On an input card's circuit board, this part bridges a gap in a lamp's signal track and gives the repair bench a place to clip a probe or cut the track open. It joins two plated 0.9 mm holes, 5 mm apart, in a board 1.6 mm thick. A 0.5 mm probe hook must pass beneath it. Taking the board's top face as datum, it may rise 12 mm and reach 4.1 mm down, which is 2.5 mm below the underside. The next one can lie 2.5 mm to the side. It carries at most about 9 mA at 5 V, in cabinet air at 19 to 40 °C, and must take solder readily. The shop needs 2,400 a year and will not buy a press die for them.

A bare wire does all three jobs: it conducts, a hook can grip it and side cutters can open it. I bend it from soft copper wire that comes tinned, so it solders without a plating step and needs no die.

The wire is 0.6 mm thick, 0.3 mm under the hole, and leaves 1.9 mm to a neighbour 2.5 mm away. Its centreline is 1 mm above the board, which leaves 0.7 mm free beneath it for the 0.5 mm hook. Its bends hold it at that height until it is soldered, because they rest on the rims of the holes. Both corners bend at 1.6 mm on the centreline, which is an inside radius of 1.3 mm. Each leg stands 0.15 mm clear of its hole's wall, so the resting link leaves 1.3 − √(1.3² − 1.15²) = 0.69 mm. Bent at 0.9 mm, it would sink about 0.5 mm before it met the rims, and the 0.2 mm then left would be 0.3 mm too little for the hook. The wider bend is gentle for soft copper, and it leaves 1.8 mm of straight wire to clip or cut. The legs end 1.2 mm below the underside, enough for a solder joint and inside the 2.5 mm allowed.

CAD program (FreeCAD, mm):

```python
"""Link."""

import math

import FreeCAD as App
import Part
from FreeCAD import Vector

THICK = 1.6
TAIL = 1.2  # cropped leads under the board
TOP = TAIL + THICK
LEAD_BEND = 1.6  # rests on the holes' rims and keeps room for a probe hook
LINK_D = 0.6
LINK_SPAN = 5
LINK_Z = 1

half = LINK_SPAN / 2
inset = LEAD_BEND * (1 - math.sqrt(0.5))  # from the sharp corner to the middle of the bend, in x and z

start = Vector(-half, 0, -TOP)
left_low = Vector(-half, 0, LINK_Z - LEAD_BEND)
left_mid = Vector(-half + inset, 0, LINK_Z - inset)
left_high = Vector(-half + LEAD_BEND, 0, LINK_Z)
right_high = Vector(half - LEAD_BEND, 0, LINK_Z)
right_mid = Vector(half - inset, 0, LINK_Z - inset)
right_low = Vector(half, 0, LINK_Z - LEAD_BEND)
end = Vector(half, 0, -TOP)

path = Part.Wire([
    Part.LineSegment(start, left_low).toShape(),
    Part.Arc(left_low, left_mid, left_high).toShape(),
    Part.LineSegment(left_high, right_high).toShape(),
    Part.Arc(right_high, right_mid, right_low).toShape(),
    Part.LineSegment(right_low, end).toShape(),
])
profile = Part.Wire([Part.makeCircle(LINK_D / 2, start, Vector(0, 0, 1))])
link = path.makePipeShell([profile], True, False)

result = link
Part.show(result)
```
